- Needed: 12,000 a year, for drone motors whose rotor hangs below the fixed part.
- The shaft ties the rotor's bell to two bearings. The propeller is screwed to the bell directly, so drive torque bypasses the shaft.
- Datum: rotor axis, z up, heights negative.
- Bearings 8 × 16 × 5, inner rings 10.6 outside: the lower from -50 to -45, the upper from -41 to -36, with a loose spacer between them.
- An M4 × 8 screw with a standard washer, 9 across and 0.8 thick, clamps both inner rings from above; the washer lies on the upper ring at -36.
- Bell: aluminium, bore 8, from its floor at -51.5 to -60, with a 0.4 chamfer at the floor.
- Propeller hub: bore 8.1 from -60 to -62.5, to be centred by this part.
- Load: 42 N upward from the bell. Rain reaches it.

Thrust comes from the bell below and must enter the lower bearing. I put a collar, 10.4 across and 1.5 thick, between bell floor and inner ring. Outside the bell's chamfer it carries 42 N on about 24 mm², 1.7 MPa, so the press fit isn't asked to hold the thrust, and it stays inside the ring's 10.6.

Above the collar the journal is 8 g5, so the bearings slip on. The screw then clamps both rings and the spacer down on the collar. For that the shaft has to end below the washer: its top is at -36.3, 0.3 short. The M4 thread is 8.4 deep, and the screw engages 6.9 of it.

The washer is too small for this clamping. It may measure only 8.64 across, and the ring's chamfer, at least 0.2, opens the bore to 8.4: that leaves a lip of 0.12, less than the 0.15 that the washer can shift on its screw. I've asked its designer to replace it, before motors are built, with a turned washer, 4.3 × 10 × 0.8, which has a lip of 0.8 and stays inside the ring's 10.6. Until that washer is in, the clamping isn't sure. The shaft suits it: the new washer is as thick as the standard one, so the 0.3 below it and the 6.9 of thread stay.

Below, an 8 s5 seat is pressed into the bell and runs on to -62, where the chamfered end that stands out of the bell centres the propeller hub.

Stainless 303 turns freely and doesn't rust in rain. The shaft is turned and tapped from bar, and journal and seat are ground, since both fits are a matter of microns.

The part in build123d (millimetres):

```python
"""Motor shaft."""

from collections import namedtuple
from math import atan2, cos, tan
from build123d import *

CUT = Mode.SUBTRACT
UP = (0, 0, 1)
Bore = namedtuple("Bore", "places d start depth kind", defaults=["clear"])  # start: below the screw's head


def spot(point, way=UP):
    """A place whose z points along way."""
    return Plane(point, z_dir=way).location


def outline(points, r=0, z=0, at=Plane.XY, inset=0):
    """A polygon with corners of radius r, drawn in by inset, at height z over a plane."""
    at = Plane(at) if isinstance(at, Location) else at
    p = [Vector(*q) for q in points]
    if sum(a.cross(b).Z for a, b in zip(p, p[1:] + p[:1])) < 0:
        p.reverse()
    corners = []
    for a, b, c in zip(p[-1:] + p[:-1], p, p[1:] + p[:1]):
        u, v = (b - a).normalized(), (c - b).normalized()
        half = atan2(u.cross(v).Z, u.dot(v)) / 2
        inward = Vector(-(u + v).Y, (u + v).X).normalized()
        b = b + inward * (inset / cos(half)) + Vector(0, 0, z)
        radius = r and (max(r - inset, 0.5) if half > 0 else -max(r + inset, 0.5))
        run, bulge = radius * tan(half), radius * (1 / cos(half) - 1)
        corners.append([at.from_local_coords(q) for q in (b - u * run, b + inward * bulge, b + v * run)])
    edges = []
    for this, following in zip(corners, corners[1:] + corners[:1]):
        if r:
            edges.append(Edge.make_three_point_arc(*this))
        edges.append(Edge.make_line(this[2], following[0]))
    return Face(Wire(edges))


def turned(profile, at=Location()):
    """A profile of (radius, height) and the axis to revolve it about."""
    return at * outline(profile, at=Plane.XZ), Axis.Z.located(at)


PITCH = {2: 0.4, 2.5: 0.45, 3: 0.5, 4: 0.7, 8: 0.5, 12: 0.75, 34: 1.5}


def drillings(bores):
    """What drills and taps take away; a blind thread ends in two pitches of core hole and the drill's point."""
    tools = []
    for b in bores:
        end = b.start + b.depth
        profile = [(0, 1 - b.start), (b.d / 2, 1 - b.start), (b.d / 2, -end), (0, -end)]
        if b.kind == "blind tap":
            core, floor = (b.d - PITCH[b.d]) / 2, end + 2 * PITCH[b.d]
            profile[-1:] = [(core, -end), (core, -floor), (0, -floor - 0.6 * core)]
        tools += [place * Solid.revolve(turned(profile)[0], 360, Axis.Z) for place in b.places]
    return tools


BEARING_ZS = (-41, -50)
SHAFT_TOP = -36.3
BELL_FLOOR = -51.5
BASE_END = BEARING_ZS[1]
BEARING_W = 5
SHAFT_R, JOURNAL_R, SHAFT_PRESS_R, SHAFT_COLLAR_R, SHAFT_END = 4, 3.996, 4.014, 5.2, -62  # seat 8 s5; journal 8 g5, on which the screw clamps both inner rings and their spacer
SHAFT_WASHER_Z = BEARING_ZS[0] + BEARING_W
SHAFT_SCREW = spot((0, 0, SHAFT_WASHER_Z + 0.8))
SHAFT_THREAD = Bore([SHAFT_SCREW], 4, SHAFT_SCREW.position.Z - SHAFT_TOP, 8.4, "blind tap")
SHAFT_JOURNAL = [(SHAFT_R - 0.4, SHAFT_TOP), (JOURNAL_R, SHAFT_TOP - 0.4), (JOURNAL_R, BASE_END), (SHAFT_COLLAR_R, BASE_END)]
SHAFT_SEAT = [(SHAFT_PRESS_R - 0.4, SHAFT_END), (SHAFT_PRESS_R, SHAFT_END + 0.8), (SHAFT_PRESS_R, BELL_FLOOR), (SHAFT_COLLAR_R, BELL_FLOOR)]

with BuildPart() as shaft:
    revolve(*turned([(0, SHAFT_TOP), *SHAFT_JOURNAL, *SHAFT_SEAT[::-1], (0, SHAFT_END)]))
    add(drillings([SHAFT_THREAD]), mode=CUT)

result = shaft.part
```
